A filler collar is screwed down on the 3 mm acrylic top of a water dispenser, and this part takes its screws from inside. Around the axis of the 94.6 mm filler hole, four M3 x 12 countersunk screws come down on a 113 mm circle, at 45 degrees to the walls, tightened to 0.25 N m; their tips end 4 mm below the acrylic. An upright wall stands 64 mm from the axis, a tank that slides in underneath allows at most 4.4 mm of height, and the place is damp. Ten are made a year.

Threads cut in 3 mm acrylic would crack or strip, and four loose nuts would drop on to the tank. One ring solves both: it can be taped under the top wall before anything else goes in.

I laser-cut it from 4 mm aluminium plate, then drill and tap four M3 holes. Four millimetres gives eight turns of thread, uses the screws' whole length and still leaves the tank its headroom.

The ring is 122 mm outside and 104 mm inside, so the screw circle runs down its middle with 9 mm of width. It clears the upright wall by 3 mm. At 0.25 N m a screw pulls roughly 420 N; over the ring's 3,200 mm² all four press on the acrylic with about 0.5 MPa.

CAD program (build123d, mm):

```python
"""Backing ring."""

import math
from build123d import *

COLLAR_LAND = 104
COLLAR_FLANGE = 122
COLLAR_PCD = 113
BACKING_T = 4


def polar(radius, angles, centre=(0, 0)):
    return [(centre[0] + radius * math.cos(math.radians(a)), centre[1] + radius * math.sin(math.radians(a))) for a in angles]


def pierce(d, spots):
    """Round holes in the open sketch."""
    with Locations(*spots):
        Circle(d / 2, mode=Mode.SUBTRACT)


COLLAR_SCREWS = polar(COLLAR_PCD / 2, range(45, 360, 90))
hole = 3

with BuildPart() as ring:
    with BuildSketch():
        Circle(COLLAR_FLANGE / 2)
        pierce(COLLAR_LAND, [(0, 0)])
        if hole:
            pierce(hole, COLLAR_SCREWS)
    extrude(amount=BACKING_T)

result = ring.part
```
